- Outer half of the shell round a prosthetic knee's damper and electronics. The other half meets it at the middle plane.
- Datum: shin tube axis, level with the top knee pivot; x rearward, z up.
- It sits on the knee's body, flank 19 mm from the middle, with 4 mm holes, 4 deep, at (14, -115) and (10, -148).
- The body passes down through the shell from x -21 to 18, its front corners cut 11 mm at 45°. Its shoulder reaches 31 mm from the middle.
- Behind the body a rocker's tail, at most 34 mm wide, swings down to z -95 and back to x 45. It must stay clear.
- M3 screws come from the other half at (40, -98.5) and (30, -169.5).
- Electronics reach x 49, from z -107.5 to -165, and must stay dry. The body's shoulder above, at z -103, has 2 mm foam under it.
- A 38 mm wide stop on the body must pass out through the back, z -103 to -97.
- Service panel in the back: 40 x 38 x 1, centred at z -136, across both halves.
- Stay within 40 mm of the middle.
- Knocks, rain; 200 a year.

A mould for 200 covers a year would never pay, so I print it in PA12 powder, which also takes knocks. The wall is 2.2 mm and the widest point lies 35 mm from the middle.

Water comes from above. A roof 2.8 mm thick lies 1.4 mm under the shoulder and squeezes the 2 mm foam by 30 %.

Two pegs, 3.7 mm thick and 3.5 long, enter the body's holes and locate the half. The screws only pull. They end in 9 mm bosses with 4 mm holes for melted-in M3 inserts, because threads cut in nylon wear out.

The back has a window with 0.4 mm beside the stop, so a blow on the stop never reaches the cover. The service panel lies in a recess 1 mm deep, flush with the outside, on a narrow ledge round the opening. The face at the seam stands back 0.1 mm, so the two halves close without forcing. That leaves a slit of 0.2 mm down the back, below the roof. Left open, it lets in rain running down the back, and the electronics get wet. So I fill it: a 1 mm bead of neutral-cure silicone goes along the wall's seam face before the halves are closed, and another round the ledge before the panel is laid in. The bead's section is 0.79 mm², and the slit through the 2.2 mm wall takes 0.44. A thicker bead would spill off the ledge, which is only 1.25 mm wide above and below the opening. Whoever opens the shell cuts the silicone and lays it afresh.

CAD program (FreeCAD, mm):

```python
"""Outer cover."""

import FreeCAD as App
import Part
from FreeCAD import Vector
import math

OUTER = Vector(0, -1, 0)
INNER = Vector(0, 1, 0)


def step(point, angle, along, across=0):
    """A place in the side view, so far along a direction and so far to the left of it."""
    c, s = math.cos(math.radians(angle)), math.sin(math.radians(angle))
    return point[0] + along * c - across * s, point[1] + along * s + across * c


def bearing(p, q):
    return math.degrees(math.atan2(q[1] - p[1], q[0] - p[0]))


def space(point, y=0):
    return Vector(point[0], y, point[1])


def heading(angle):
    return space(step((0, 0), angle, 1))


SHOULDER_Y = 31
SHOULDER_Z = -103
BARREL_FRONT, BARREL_REAR, BARREL_Y, BARREL_Z, BARREL_CORNER = -21, 18, 19, -180, 11
HORN_NOSE, HORN_LEAN, HORN_PAD = (52, SHOULDER_Z), 15, (2 * BARREL_Y - 2, 6, 3)  # the stop on the body: its lower rear corner, the lean of its face, and its pad's width, height and thickness
HORN_TOP = step(HORN_NOSE, 90 + HORN_LEAN, HORN_PAD[1])
HORN_SCREW = (40, -98.5)  # the cover's upper screw passes through the stop here
COVER_PEGS, PEG_D, PEG_L = [(14, -115), (10, -148)], 4, 3.5
COVER_ROWS = [(-184, 23, -22.5), (-176, 26, -25.5), (-168, 27.5, -28), (-160, 29, -29), (-149, 31, -30), (-140, 32.5, -31.5), (-131, 33.5, -32.5), (-119, 34.5, -33.5), (-107, 35, -33.5), (-76, 35, -33)]
COVER_WIDEST, COVER_TAIL, COVER_FULL, COVER_WALL, COVER_EDGE_R, SEAM = -2, 64, (2.2, 3.6), 2.2, 2.5, 0.1
BACK_LOW, BACK_HIGH = (53, -156.5), (56.5, -115)
COVER_SIDE = [(-45, -177), (35, -177, 4), (*BACK_LOW, 4), (*BACK_HIGH, 8), (51, -99, 10), (34.5, -79.5, 3), (-12, -105, 30), (-45, -107)]
COVER_MOUTH = [(-26.3, 4), (-5.5, 24.8), (-5.5, SHOULDER_Y + 0.8), (35, SHOULDER_Y + 0.8)]
TAIL_GAP, TAIL_GAP_Z = [(30, 19), (42.5, 7)], -94  # the rocker's tail swings in this notch
HORN_GAP, HORN_WINDOW_Z = 0.4, HORN_TOP[1] + 1.6  # the stop's pad stands out of a window in the back, so that the thigh socket, which lands on it, never bears on the cover
ROOF_Z = (-107.2, SHOULDER_Z - 1.4)
COVER_BOSS_D, INSERT = 9, (3, 4, 4)  # the halves sit on pegs, and two screws from the inner side draw them together
COVER_SCREWS = [(HORN_SCREW, BARREL_Y + HORN_GAP), ((30, -169.5), SEAM)]  # place, y of the bosses' ends
PANEL = (40, 38, 4)
PANEL_T = 1
PANEL_LEDGE = 2


def outline(corners):
    """A face through corners (u, v) or (u, v, radius)."""
    points, edges, ends = [Vector(c[0], c[1], 0) for c in corners], [], []
    for k, corner in enumerate(corners):
        p, r = points[k], corner[2] if len(corner) > 2 else 0
        back, on = (points[k - 1] - p).normalize(), (points[(k + 1) % len(points)] - p).normalize()
        half = back.getAngle(on) / 2
        middle = p + (back + on).normalize() * (r / math.sin(half) - r)
        ends.append((p + back * (r / math.tan(half)), middle, p + on * (r / math.tan(half))))
    for k, (first, middle, last) in enumerate(ends):
        edges.append(Part.LineSegment(ends[k - 1][2], first).toShape())
        if len(corners[k]) > 2:
            edges.append(Part.Arc(first, middle, last).toShape())
    return Part.Face(Part.Wire(edges))


def side(face, reach):
    """An outline drawn in the side view, extruded so far to both sides."""
    upright = App.Placement(Vector(0, reach, 0), App.Rotation(Vector(1, 0, 0), 90))
    return face.transformed(upright.toMatrix()).extrude(OUTER * (2 * reach))


def upward(face, z, height):
    return face.translated(Vector(0, 0, z)).extrude(Vector(0, 0, height))


def facing(point, angle, y=0):
    """A plane at a place of the side view, whose normal points that way and whose x runs across the leg."""
    normal = heading(angle)
    return App.Placement(space(point, y), App.Rotation(INNER, normal.cross(INNER), normal, "ZXY"))


def between(rows, z):
    """The row at height z, on curves that pass through the given rows and never overshoot them."""
    def rate(k, i):
        return (rows[k + 1][i] - rows[k][i]) / (rows[k + 1][0] - rows[k][0])

    def slope(k, i):
        p, q = rate(max(k - 1, 0), i), rate(min(k, len(rows) - 2), i)
        return 2 * p * q / (p + q) if p * q > 0 else 0

    k = max([0] + [k for k in range(len(rows) - 1) if rows[k][0] <= z])
    h = rows[k + 1][0] - rows[k][0]
    t = (z - rows[k][0]) / h
    return [(1 + 2 * t) * (1 - t) ** 2 * rows[k][i] + t * (1 - t) ** 2 * h * slope(k, i) + t * t * (3 - 2 * t) * rows[k + 1][i] + t * t * (t - 1) * h * slope(k + 1, i) for i in range(1, len(rows[0]))]


def squircle(count, front, rear):
    """Points round a unit oval whose front and rear halves are so full (2 is an ellipse)."""
    for k in range(count):
        c, s = math.cos(2 * math.pi * k / count), math.sin(2 * math.pi * k / count)
        n = rear if c > 0 else front
        f = (abs(c) ** n + abs(s) ** n) ** (-1 / n)
        yield c * f, s * f


def cover_ring(z):
    half, front = between(COVER_ROWS, z)
    return [Vector(COVER_WIDEST + u * (COVER_TAIL - COVER_WIDEST if u > 0 else COVER_WIDEST - front), v * half, z) for u, v in squircle(24, *COVER_FULL)]


def closed(points):
    curve = Part.BSplineCurve()
    curve.interpolate(Points=points, PeriodicFlag=True, Parameters=[float(k) for k in range(len(points) + 1)])
    return curve.toShape()


def inset(ring, depth, low, high):
    """The surface that lies so deep inside a skin, as rows (z, x, y) up each of its meridians."""
    grid = [ring(low - 2 + (high - low + 6) * (k / 240) ** 1.5) for k in range(241)]
    count = len(grid[0])
    moved = [[here[k] - (here[(k + 1) % count] - here[k - 1]).cross(above[k] - below[k]).normalize() * depth for below, here, above in zip(grid, grid[1:], grid[2:])] for k in range(count)]
    return [[(p.z, p.x, p.y) for p in line] for line in moved]


def skin(ring, depth, low, high, rings, around):
    """The solid so deep inside a skin whose floor is at low, up to high."""
    meridians, floor = inset(ring, depth, low, high), low + depth
    heights = [floor + (high - floor) * (k / rings) ** 1.6 for k in range(rings + 1)]
    grid = []
    for z in heights:
        points = closed([Vector(*between(rows, z), z) for rows in meridians]).discretize(around + 1)
        grid.append(points[:-1] + points[:1])
    surface = Part.BSplineSurface()
    surface.approximate(grid, 3, 3, 2, 0.05, ParamType="ChordLength")
    wall = surface.toShape()
    shell = Part.makeCompound([wall] + [Part.Face(Part.Wire([rim])) for rim in wall.Edges if rim.isClosed()])
    shell.sewShape()
    return Part.Solid(shell.Shells[0])


def cover_body(depth):
    return skin(cover_ring, depth, COVER_ROWS[0][0] - depth, COVER_ROWS[-1][0] + depth, 24, 72)


PANEL_PLANE = facing([(p + q) / 2 for p, q in zip(BACK_LOW, BACK_HIGH)], bearing(BACK_LOW, BACK_HIGH) - 90)


def panel_cut(width, height, r, top, bottom):
    """A rounded rectangle on the panel's plane, cut from one height to another."""
    u, v = width / 2, height / 2
    face = outline([(-u, -v, r), (u, -v, r), (u, v, r), (-u, v, r)])
    return upward(face, bottom, top - bottom).transformed(PANEL_PLANE.toMatrix())


def mirrored(half):
    return outline([*half, *((x, -y) for x, y in half[::-1])])


under, over = ROOF_Z

room = cover_body(COVER_WALL).common(side(outline(COVER_SIDE).makeOffset2D(-COVER_WALL), 40))
room = room.cut(side(outline([(-50, over), (-50, under), (70, under), (70, over)]), 40))
# bosses for the screws and the pegs
for p, _ in COVER_SCREWS:
    room = room.cut(Part.makeCylinder(COVER_BOSS_D / 2, 80, space(p, 40), OUTER))
for p in COVER_PEGS:
    room = room.cut(Part.makeCylinder(PEG_D - 0.5, 80, space(p, 40), OUTER))

cover = cover_body(0).common(side(outline(COVER_SIDE), 40))
cover = cover.makeFillet(COVER_EDGE_R, [e for e in cover.Edges if not isinstance(e.Curve, Part.Line)])

# a bead of silicone fills the slit that this leaves
half = cover.common(Part.makeBox(200, 100, 200, Vector(-100, -100 - SEAM, -250)))

half = half.cut(room)
half = half.cut(upward(mirrored(COVER_MOUTH), over, 50))
half = half.cut(upward(mirrored(TAIL_GAP), TAIL_GAP_Z, 30))
window = [(BARREL_REAR, SHOULDER_Z - HORN_GAP), (70, SHOULDER_Z - HORN_GAP), (70, HORN_WINDOW_Z), (HORN_SCREW[0] + COVER_BOSS_D / 2, HORN_WINDOW_Z), (BARREL_REAR, -75)]
half = half.cut(side(outline(window), BARREL_Y + HORN_GAP))
corner = BARREL_CORNER - 0.2
barrel = [(BARREL_FRONT - 0.4, BARREL_Y + 0.4 - corner), (BARREL_FRONT - 0.4 + corner, BARREL_Y + 0.4), (BARREL_REAR + 0.2, BARREL_Y + 0.4)]
for z in (BARREL_Z - 5, under - 5):
    half = half.cut(upward(mirrored(barrel), z, 15))
half = half.cut(Part.makeBox(30, 2 * BARREL_Y, 52, Vector(-5, -BARREL_Y, under - 1 - 52)))
half = half.cut(panel_cut(PANEL[0] + 0.5, PANEL[1] + 0.5, PANEL[2] + 0.25, 1, -PANEL_T))
half = half.cut(panel_cut(PANEL[0] - 2 * PANEL_LEDGE, PANEL[1] - 2 * PANEL_LEDGE + 2, PANEL[2] - PANEL_LEDGE, 0, -4))
for p in COVER_PEGS:
    half = half.fuse(Part.makeCylinder((PEG_D - 0.3) / 2, PEG_L + 1, space(p, -BARREL_Y - 1), INNER))
for p, end in COVER_SCREWS:
    half = half.cut(Part.makeCylinder(INSERT[1] / 2, end + INSERT[2] + 2, space(p), OUTER))

result = half.removeSplitter()
Part.show(result)
```
